When no second pump is fitted, the opening at the back of a hydraulic pump has to be closed. All positions are from the middle of that opening, which is 82.6 mm across in a flat machined face. An O-ring of 2 mm cord lies round it, in a groove 1.55 mm deep that runs from 87 to 92 mm in diameter. Two M10 threads, 13 mm deep, stand 106.4 mm apart on a line through the middle. Behind the opening is drain oil at up to 2 bar above atmosphere and 80 °C. The pump stands in a workshop, and 3,000 covers are wanted a year.

Only two screws hold it, so stiffness between them decides the thickness. Two bar inside the O-ring push with about 1,300 N. A 6 mm steel plate bows about 0.06 mm across the 106 mm span. At 3 mm it would bow eight times as much, nearly 0.5 mm, and take away all of the ring's 0.45 mm squeeze.

S235 plate is cheap and stiff, and a laser cuts the whole outline and both holes in one go, with nothing to machine. The waist has a radius of 49 mm, which covers the groove with 3 mm to spare. Ears of 11 mm radius surround the 11 mm screw holes, leaving 5.5 mm of metal. Straight flanks join ears and waist. Both faces are plain, because the groove is in the other part. Black paint protects it.

The model, in CadQuery:

```python
"""Cover."""

from math import acos, cos, degrees, radians, sin
import cadquery as cq


def polar(radius, angle):
    return radius * cos(radians(angle)), radius * sin(radians(angle))


REAR_SPAN = 106.4
COVER_RING = 87
COVER_T = 6


def cover_outline():
    """The cover's rim: ears, flanks and waist."""
    waist, ear = COVER_RING / 2 + 5.5, 11
    lean = degrees(acos((waist - ear) / (REAR_SPAN / 2)))
    x, y = polar(ear, lean)
    ear_x, tip = REAR_SPAN / 2 + x, REAR_SPAN / 2 + ear
    waist_x, waist_y = polar(waist, lean)
    return (
        cq.Workplane("XY")
        .moveTo(ear_x, -y)
        .threePointArc((tip, 0), (ear_x, y))
        .lineTo(waist_x, waist_y)
        .threePointArc((0, waist), (-waist_x, waist_y))
        .lineTo(-ear_x, y)
        .threePointArc((-tip, 0), (-ear_x, -y))
        .lineTo(-waist_x, -waist_y)
        .threePointArc((0, -waist), (waist_x, -waist_y))
        .close()
    )


result = (
    cover_outline()
    .pushPoints([(-REAR_SPAN / 2, 0), (REAR_SPAN / 2, 0)])
    .circle(5.5)
    .extrude(COVER_T)
)
```
